The nylon end segment of a prosthetic finger is bent by a cord that pulls with up to 85 N. This piece must take the pull to the joint pin, so that the nylon carries only the fingertip's load. Datum: the joint pin's axis; x to the fingertip, z to the palm.

- Joint pin: 2 mm m6, to be held firmly by this piece.
- Cross pin: 1.5 mm, at x 3.4, z 2.8; it slides out when the cord is changed. Two cord eyes of 0.8 mm cord sit on it, 1.1 mm to each side of the middle.
- A 1.8 mm screw at x 11.2, z 1.8 ties the piece to the nylon and takes about 20 N.
- A 2.8 mm spring runs beneath, from x 3.4, z -2.4 to x 16, z -0.9 while the finger is straight, and must not rub. Its first end hooks on the neighbouring segment: as the joint bends, by up to 102°, that end swings round the joint pin to x -3.1, z -2.8.
- The nylon pocket is 5.4 mm wide.
- Exposed to sweat. 200 needed yearly.

The three holes set the outline: a triangle through their centres, grown by 1.8 mm all round. I mill it from 303 stainless, because a pressed pin with only 0.8 mm of material round it would work loose in plastic.

It is 5 mm wide, with 0.2 mm free on each side in the pocket. A slot 3.2 mm wide from the joint end makes room for the two cord eyes and leaves two cheeks of 0.9 mm. At the joint pin those cheeks have 4 × 0.8 × 0.9 = 2.9 mm² of steel, so 85 N makes 29 MPa.

The joint pin's hole is reamed to 1.990 to 1.995 mm, and drawn at the middle of that, for a press fit in both cheeks. The cross pin's is 1.55 mm, so that pin slides, and the screw gets a 2 mm clearance hole. A second slot, as wide as the first, is cut from below up to z 0.3 and lets the spring pass under the solid end.

The joint pin's hole needs those close limits. An m6 pin measures 2.002 to 2.008 mm, so it would be 0.022 to 0.028 mm bigger than a 1.98 mm hole: that is more than the 0.02 mm or so of a heavy press fit at this size. It would stretch the 0.8 mm walls far past yield, and could gall the hole or bend the 0.9 mm cheeks as the pin goes in. A hole of 1.990 to 1.995 mm leaves 0.007 to 0.018 mm of grip. The walls still yield at that, but they stretch by less than 1%, which ductile 303 bears without losing its hold. A forked packing piece must fill the slot while the pin is pressed in.

CAD program (FreeCAD, mm):

```python
"""Tendon lever."""

import FreeCAD as App
import Part
from FreeCAD import Vector

PIN_PLAY = 0.05
JOINT_PIN_D = 2
CROSS_PIN_AT = (3.4, 2.8)
CROSS_PIN_D = 1.5
PIN_GRIP = 0.0075  # the joint pin, 2 m6, is pressed into both cheeks of the tendon lever, reamed to 1.990 to 1.995; the cross pin slides through them
LEVER_R, LEVER_W, LEVER_SLOT, LEVER_SLOT_END, LEVER_ROOF, LEVER_HOLE = 1.8, 5, 3.2, 6.6, 0.3, 2
END_SCREWS = [(11.2, 1.8), (16, -0.9)]


def lever_outline():
    corners = [Vector(x, -LEVER_W / 2, z) for x, z in ((0, 0), END_SCREWS[0], CROSS_PIN_AT)]
    return Part.Face(Part.makePolygon(corners + corners[:1])).makeOffset2D(LEVER_R)


def lever_slot(end, z):
    r = LEVER_SLOT / 2
    x = end - r
    a, b, c, d = Vector(-x, -r, z), Vector(x, -r, z), Vector(x, r, z), Vector(-x, r, z)
    return Part.Face(Part.Wire([
        Part.LineSegment(a, b).toShape(),
        Part.Arc(b, Vector(end, 0, z), c).toShape(),
        Part.LineSegment(c, d).toShape(),
        Part.Arc(d, Vector(-end, 0, z), a).toShape(),
    ]))


# leads the tendon's pull, 85 N for 10 N at the pad, from the cross pin to the joint pin, past the nylon
lever = lever_outline().extrude(Vector(0, LEVER_W, 0))
for (x, z), d in (((0, 0), JOINT_PIN_D - PIN_GRIP), (CROSS_PIN_AT, CROSS_PIN_D + PIN_PLAY), (END_SCREWS[0], LEVER_HOLE)):
    lever = lever.cut(Part.makeCylinder(d / 2, 2 * LEVER_W, Vector(x, -LEVER_W, z), Vector(0, 1, 0)))
lever = lever.cut(lever_slot(LEVER_SLOT_END, -6).extrude(Vector(0, 0, 12)))  # for the tendon's eyes
lever = lever.cut(lever_slot(END_SCREWS[1][0], LEVER_ROOF).extrude(Vector(0, 0, -3)))  # for the spring

result = lever.removeSplitter()
Part.show(result)
```
